A foam equipment lid on a drone must snap shut when pressed and open with one thumb. This is the sliding piece of its latch.

Datum: mouth of the latch case, at the lid's top face; the piece shoots outward from there.

- Channel: 4.6 mm wide, from 1.5 to 10.6 mm below the top. It runs 34.5 mm inward. Below 6.1 mm depth it stays open to 57 mm.
- Thumb slot in the roof: 3 mm wide, from 5.9 to 17.1 mm inward.
- Spring: 4.2 mm outside, from the channel's inner end, centred 4.05 mm down. It is 15 mm long at rest and pushes with 1.2 N, rising to 3 N after the 6 mm stroke.
- Fixed lip to catch: edge 0.7 mm outside the mouth, underside 1.6 mm below the top.
- Must not jam when pushed off centre; gloves; dust.
- 2,000 a year.

Short sliders cock and jam when the thumb pushes above their line. So a low tail runs 50 mm inward under the spring, and the piece bears on the channel's floor over that whole length.

I mould it in nylon, which slides dry and doesn't chip. The body is 4 mm thick, wider than the thumb slot, so it can't lift out. The knob is 2.4 mm thick, stands 12 mm above the lid for a gloved thumb, and its ends stop the stroke in the slot.

The nose reaches 3.2 mm out, 2.5 mm under the lip. Below a 1 mm upright edge, its outer face is a ramp, 2.7 mm in 7.7 mm. With friction of 0.3, less than 2 N of downward push drives it back, so the lid snaps shut by itself.

A small peg centres the spring. Pockets 1 mm deep in both flanks leave a 2 mm web between the nose and the spring. A solid tail, 4 by 4.1 mm, is twice as thick as that web: it can sink and bow as it cools, and a bowed tail drags in the channel. So the tail has pockets too: 1 mm deep in both flanks, from 19.5 to 48.5 mm inward and from 7.7 to 9.2 mm below the top. They leave the same 2 mm web, with a full-width rail 1.3 mm high above and below it. The tool parts on the middle plane, with draft both ways.

The model, in build123d:

```python
"""Latch bolt. Wider than its knob's slot. Its nose is a steep ramp over all that stands out, so the hatch snaps shut."""

import math
from build123d import *

LEFT, RIGHT = 1, -1
SIDES = (RIGHT, LEFT)
DRAFT = 1  # degrees
COVER_WALL = 1.5
LATCH_L = 36
LATCH_H = 10.6
KNOB = (-11, -6)
KNOB_T = 2.4
KNOB_H = 12
BOLT_T, BOLT_NOSE, BOLT_TAIL, BOLT_RAIL, BOLT_SPRING_Z = 4, 3.2, -50, -6.4, -4.05  # x of its ends; the top of its long tail, which keeps it from cocking
LATCH_SPRING = dict(wire=0.35, outer=4.2, active_coils=8, free_length=19, fitted_length=15)


def outline(corners, plane=Plane.XY):
    """A face through corners (u, v) or (u, v, radius)."""
    with BuildSketch() as sketch:
        with BuildLine():
            Polyline(*[c[:2] for c in corners], close=True)
        make_face()
        for u, v, radius in (c for c in corners if len(c) > 2):
            fillet(sketch.vertices().sort_by_distance((u, v, 0))[0], radius)
    face = sketch.face()
    return plane * (face if face.normal_at().Z > 0 else -face)


def inset(corners, by):
    """The corners of an outline whose sides are all moved inward."""
    points = [Vector(c[:2]) for c in corners]
    hand = math.copysign(1, sum(a.cross(b).Z for a, b in zip(points, points[1:] + points[:1])))
    moved = []
    for k, corner in enumerate(corners):
        come, go = (points[k] - points[k - 1]).normalized(), (points[(k + 1) % len(points)] - points[k]).normalized()
        at = points[k] + Vector(0, 0, hand).cross(come + go) * (by / (1 + come.dot(go)))
        moved.append((at.X, at.Y, *(r - by * math.copysign(1, hand * come.cross(go).Z) for r in corner[2:])))
    return moved


def prism(corners, axis, start, end, draft=0):
    """Corners (y, z), (x, z) or (x, y), drawn along the axis "x", "y" or "z"; it narrows by draft toward its end."""
    planes = [{"x": Plane.YZ.offset(at), "y": Plane.XZ.offset(-at), "z": Plane.XY.offset(at)}[axis] for at in (start, end)]
    if not draft:
        return Solid.extrude(outline(corners, planes[0]), planes[1].origin - planes[0].origin)
    ends = corners, inset(corners, abs(end - start) * math.tan(math.radians(draft)))
    return Solid.make_loft([outline(c, plane).outer_wire() for c, plane in zip(ends, planes)], ruled=True)


def oblong(u0, u1, v0, v1, radius=0):
    return [(u, v, radius) if radius else (u, v) for u, v in ((u0, v0), (u1, v0), (u1, v1), (u0, v1))]


def two_way(corners, axis, thickness):
    """A flat shape with draft both ways from its middle plane."""
    return prism(corners, axis, 0, thickness / 2, DRAFT).fuse(prism(corners, axis, 0, -thickness / 2, DRAFT))


seat, low, high = -LATCH_L + COVER_WALL + LATCH_SPRING["fitted_length"], -LATCH_H + 0.1, -COVER_WALL - 0.3
with BuildPart() as bolt:
    add(two_way([(BOLT_TAIL, low, 0.8), (0.5, low), (BOLT_NOSE, high - 1), (BOLT_NOSE, high), (seat, high), (seat, BOLT_RAIL), (BOLT_TAIL, BOLT_RAIL)], "y", BOLT_T))
    add(two_way([(KNOB[1], high - 1), (KNOB[1], KNOB_H, 1.5), (KNOB[0], KNOB_H, 1.5), (KNOB[0], high - 1)], "y", KNOB_T))
    add(two_way(oblong(seat - 3, seat + 1, BOLT_SPRING_Z - 1.1, BOLT_SPRING_Z + 1.1), "y", 2))  # the spring's peg
    add([prism(oblong(seat + 1.5, -1, low + 1.5, high - 1.5, 1), "y", side * BOLT_T / 2, side, DRAFT) for side in SIDES], mode=Mode.SUBTRACT)  # cored
    add([prism(oblong(BOLT_TAIL + 1.5, seat, low + 1.3, BOLT_RAIL - 1.3, 0.5), "y", side * BOLT_T / 2, side, DRAFT) for side in SIDES], mode=Mode.SUBTRACT)  # the tail too, so that it cools straight

result = bolt.part
```
